A 35 kg vacuum breaker stands on a 5 kg steel cross rail between the 2 mm side walls of its cubicle, and the rail must unbolt from below so that the breaker can be let down and exchanged; this part is the seat under each end of the rail. Measured from the wall's inner face, the 70 mm wide rail ends at 12 mm and has an M12 thread, 12 mm deep, at 30 mm, into which an M12 x 25 bolt is driven upward. Each seat carries half the weight, about 200 N, inside an outdoor steel housing, and 80 are needed a year.

A seat that a bolt passes from below needs little more than a solid block on the wall. I saw 60 mm lengths from 70 x 12 mm S235 flat bar, drill one hole and weld the piece on.

The 70 mm width matches the rail and gives a weld of the same length on the thin wall. The 60 mm reach puts the hole in the middle, 30 mm from the wall, so there is room for a socket on the bolt's head. Its 13 mm bore gives the M12 bolt 0.5 mm of play each way for welding errors.

The thickness suits the bolt: 25 - 12 = 13 mm is left over, enough to fill the rail's 12 mm of thread. The block itself is hardly stressed. Even if the rail bears only on the free edge, 200 x 60 / 1680 = 7 MPa.

CAD program (build123d, mm):

```python
"""Breaker ledge. The origin is on the bore's axis, in the top face that carries the rail; the wall's inner face is 30 mm away along x."""

from build123d import *

BAR_HOLE = 13
RAIL_H = 70
RAIL_T = 12
LEDGE_W = 60
CUT = Mode.SUBTRACT
AXES = {"x": (Plane.YZ, Vector(1, 0, 0)), "y": (Plane.XZ, Vector(0, 1, 0)), "z": (Plane.XY, Vector(0, 0, 1))}


def slab(sketch, axis, span, mode=Mode.ADD):
    """Extrudes a sketch, drawn on the other two axes, over a span of this one."""
    plane, way = AXES[axis]
    extrude(Pos(way * min(span)) * plane.location * sketch, abs(span[1] - span[0]), dir=way, mode=mode)


def boss(d, axis, span, spots=((0, 0),), mode=Mode.ADD):
    with BuildSketch() as discs:
        with Locations(*spots):
            Circle(d / 2)
    slab(discs.sketch, axis, span, mode)


def drill(d, axis, span, spots=((0, 0),)):
    boss(d, axis, span, spots, CUT)


def oblong(w, h, r=0, spots=((0, 0),)):
    with BuildSketch() as shape:
        with Locations(*spots):
            if 2 * r >= min(w, h):
                SlotOverall(max(w, h), min(w, h), rotation=90 * (h > w))
            elif r:
                RectangleRounded(w, h, r)
            else:
                Rectangle(w, h)
    return shape.sketch


with BuildPart() as ledge:
    slab(oblong(LEDGE_W, RAIL_H), "z", (-RAIL_T, 0))
    drill(BAR_HOLE, "z", (-RAIL_T, 0))

result = ledge.part
```
